Main body of a flat robot joint; 1,500 a year. Datum: joint axis, z rearward from the output face.

- Output bearing: outside 51, z 3–8. Flange collar: 43 across, to z 2.8; its shoulder at z 1.5 must stay proud.
- Steel ring gear: outside 53.08, z 8–16, clamped onto the bearing; three 2 mm pins, radius 26.5, z 9.8–15.8, at 0/120/240°.
- Ring nut M54 x 0.5, z 16–19.3.
- Stator: bore 58 with a flat 28.5 from the axis at 180°, z 9.2–19; winding forward to z 7.05.
- Rotor: 86.8 across, z 9.1–22.5. Leads: z 6.3, then radius 46.4, near 135°.
- Rear plate: seats at z 23, pilot 95.94, rim 98; sixteen M2.5 on a 92 circle, 3.9° either side of the leg screws.
- Leg plate at z 4: eight M3 on an 85 circle from 22.5°, entering 3.

Loads: 22 N m; 1,300 N across at z 0; 550 N rearward on the flange. Dry, warm.

Everything must share one axis, so the bearing seat, ring gear seat, thread and rear pilot are turned in one chucking from 6061 bar, which also carries the stator's heat away. The part is then milled hollow and anodised.

The bearing seat is 50.98 mm for a light press. It ends at z 7.8, short of the bearing's rear face, so the ring gear clamps the bearing and not the housing's step. The ring gear's seat is 53.00 mm, a 0.08 mm shrink fit. Outside it the hub measures 57.9 mm, which leaves the stator room when the ring swells the hub.

Eight lobes 11 mm wide take the rear plate's screws and stop at z 15.4, just past the drilled ends. Between them the drum wall is 1.25 mm and the front wall 1.4 mm, which saves weight and makes the pocket for the leads. Pads 4.6 mm thick back the leg plate's blind M3 holes.

The model, in CadQuery:

```python
"""Housing. Drum, front wall and hub: the stator sits on the hub, the ring gear and the output bearing in it."""

import math
import cadquery as cq

DRUM_D, THICKNESS, COVER_H, DRUM_L = 98, 38.5, 10.5, 24
Z_REAR = THICKNESS - COVER_H
Z_FRONT = Z_REAR - DRUM_L
RIM_CHAMFER, LEAD_IN = 0.5, 0.3
MOUNT_PCD, MOUNTS = 85, 8                      # 8 x M3, blind, in the front face, for screws that enter 3 mm
MOUNT_ANGLES = [(k + 0.5) * 360 / MOUNTS for k in range(MOUNTS)]
PLATE_SCREW_PCD = 92
PLATE_SCREW_SPREAD = 3.9
PLATE_SCREW_ANGLES = [a + side * PLATE_SCREW_SPREAD for a in MOUNT_ANGLES for side in (-1, 1)]
THREAD = {2: (0.4, 1.6), 2.5: (0.45, 2.05), 3: (0.5, 2.5), 4: (0.7, 3.3)}
DRILL_POINT = 140
OUTPUT_PRESS = 0.02
STATOR_PLAY = 0.1                              # the ring gear swells the hub by 0.06
OUTPUT_BEARING = (40, 51, 5)
OUTPUT_SEAT_D = OUTPUT_BEARING[1] - OUTPUT_PRESS
NEEDLES = (4, 7, 7)
WASHER_T = 0.3
Z_BOSS, Z_BEARING = 1.8, 3
Z_BEARING_END = Z_BEARING + OUTPUT_BEARING[2]
RING_LIFT = 0.2
LIP_D = 47.6
LIP_RELIEF = 0.3
GREASE_GAP = 0.2                               # all round the flange's collar
PLANET_W, FLOAT = NEEDLES[2], 0.1
RING_D = 53
Z_GEARS = Z_BEARING_END + 0.5
Z_TEETH = Z_GEARS + WASHER_T
Z_PLANET = Z_TEETH + FLOAT
Z_RING_END = Z_PLANET + PLANET_W + FLOAT
KEY_L = 6
KEY_ANGLES = (0, 120, 240)
KEY_NOTCH_D = 2.03
Z_KEY = Z_RING_END - 0.2 - KEY_L
NUT_D = 54
RELIEF_D, RELIEF_W, Z_RELIEF = 54.2, 1, 15.2
COLLAR_D = 43
STATOR_BORE = 58
STATOR_FLAT = 28.5
Z_STACK = 9.2
RIM_EDGE = 0.2
BOSS_D, DRUM_BORE, POCKET_D, SKIRT_BORE, SEAT_D, PAD_R = 56, 87.8, 95.5, 96, 59.8, 40
Z_FLOOR, Z_RIB, Z_PAD, Z_LOBE, Z_HUB_TOP, Z_JOINT = 5.4, 6.4, 8.6, 15.4, 19.3, 23
LOBE_W, POCKET_CORNER, PLATE_THREAD_L, MOUNT_THREAD_L = 11, 3.2, 5.8, 3.2
PLATE_RIM = 2
SEAM = 0.05


def polar(r, angle):
    return r * math.cos(math.radians(angle)), r * math.sin(math.radians(angle))


def ring_of(r, angles):
    return [polar(r, a) for a in angles]


def chamfered(corners):
    """The points of an outline whose corners are (r, z) or (r, z, chamfer)."""
    points = []
    for k, (r, z, *c) in enumerate(corners):
        for other in (corners[k - 1], corners[(k + 1) % len(corners)]) if c else ():
            share = c[0] / math.hypot(other[0] - r, other[1] - z)
            points.append((r + (other[0] - r) * share, z + (other[1] - z) * share))
        if not c:
            points.append((r, z))
    return points


def turned(corners):
    return cq.Workplane("XZ").polyline(chamfered(corners)).close().revolve(360, (0, 0), (0, 1))


def point_length(d):
    return d / 2 / math.tan(math.radians(DRILL_POINT / 2))


def blind_hole(d, depth, drill, further, flat=False):
    """A tapped or reamed hole under z = 0, with the drilled end below it."""
    end, point = depth + further, 0 if flat else point_length(drill)
    return turned([(0, 0), (d / 2, 0), (d / 2, -depth), (drill / 2, -depth), (drill / 2, -end), (0, -end - point)])


def tap_run(size):
    return round(1.6 * THREAD[size][0], 1) + 0.1


def tapped_hole(size, depth, flat=False):
    return blind_hole(size, depth, THREAD[size][1], tap_run(size), flat)


MOUTH_D = COLLAR_D + 2 * GREASE_GAP
HUB_SEATS = [
    (RING_D / 2, Z_RELIEF, RIM_EDGE), (RING_D / 2, Z_BEARING_END - RING_LIFT), (OUTPUT_SEAT_D / 2, Z_BEARING_END - RING_LIFT, LEAD_IN),
    (OUTPUT_SEAT_D / 2, Z_BEARING), (LIP_D / 2, Z_BEARING), (LIP_D / 2, Z_BEARING - LIP_RELIEF), (MOUTH_D / 2, Z_BEARING - LIP_RELIEF)]
HOUSING_SECTION = [
    (MOUTH_D / 2, Z_BOSS, LEAD_IN), (BOSS_D / 2, Z_BOSS, RIM_CHAMFER), (BOSS_D / 2, Z_FRONT), (DRUM_D / 2, Z_FRONT, RIM_CHAMFER),
    (DRUM_D / 2, Z_REAR - PLATE_RIM - SEAM), (SKIRT_BORE / 2, Z_REAR - PLATE_RIM - SEAM, LEAD_IN), (SKIRT_BORE / 2, Z_JOINT),
    (DRUM_BORE / 2, Z_JOINT), (DRUM_BORE / 2, Z_LOBE), (POCKET_D / 2, Z_LOBE), (POCKET_D / 2, Z_PAD), (PAD_R, Z_PAD),
    (PAD_R, Z_RIB), (SEAT_D / 2, Z_RIB), (SEAT_D / 2, Z_STACK),
    ((STATOR_BORE - STATOR_PLAY) / 2, Z_STACK), ((STATOR_BORE - STATOR_PLAY) / 2, Z_HUB_TOP, LEAD_IN), (NUT_D / 2, Z_HUB_TOP, RIM_EDGE),
    (NUT_D / 2, Z_RELIEF + RELIEF_W), (RELIEF_D / 2, Z_RELIEF + RELIEF_W), (RELIEF_D / 2, Z_RELIEF), *HUB_SEATS]
HUB_FLAT = STATOR_FLAT - STATOR_PLAY           # at -x, between two of the ring gear's pins


def sectors(r_from, r_to, count, start, bar):
    """The rooms between count radial bars, with a cutter's corners."""
    return (
        cq.Sketch()
        .circle(r_to)
        .circle(r_from, mode="s")
        .parray(r_to / 2, start, 360, count)
        .rect(r_to + 2, bar, mode="s")
        .reset()
        .vertices()
        .filter(lambda v: abs(v.Center().y) > 0.01)
        .fillet(POCKET_CORNER)
        .reset()
    )


def drum_pockets():
    return sectors(SEAT_D / 2, POCKET_D / 2, MOUNTS, MOUNT_ANGLES[0], LOBE_W)


pockets = (
    cq.Workplane("XY", origin=(0, 0, Z_FLOOR))
    .placeSketch(drum_pockets())
    .extrude(Z_JOINT - Z_FLOOR)
)

hub_flat = (
    cq.Workplane("XY", origin=(-HUB_FLAT - 1, 0, Z_STACK))
    .box(2, 14, Z_HUB_TOP - Z_STACK, centered=(True, True, False))
)

plate_hole = tapped_hole(2.5, PLATE_THREAD_L)
plate_holes = (
    cq.Workplane("XY", origin=(0, 0, Z_JOINT))
    .pushPoints(ring_of(PLATE_SCREW_PCD / 2, PLATE_SCREW_ANGLES))
    .eachpoint(lambda loc: plate_hole.val().moved(loc), True)
)

mount_hole = tapped_hole(3, MOUNT_THREAD_L, flat=True).rotate((0, 0, 0), (1, 0, 0), 180)
mount_holes = (
    cq.Workplane("XY", origin=(0, 0, Z_FRONT))
    .pushPoints(ring_of(MOUNT_PCD / 2, MOUNT_ANGLES))
    .eachpoint(lambda loc: mount_hole.val().moved(loc), True)
)

key_notches = (
    cq.Workplane("XY", origin=(0, 0, Z_KEY))
    .pushPoints(ring_of(RING_D / 2, KEY_ANGLES))
    .circle(KEY_NOTCH_D / 2)
    .extrude(Z_HUB_TOP)
)

result = (
    turned(HOUSING_SECTION)
    .cut(pockets)
    .cut(hub_flat)
    .cut(plate_holes)
    .cut(mount_holes)
    .cut(key_notches)
)
```
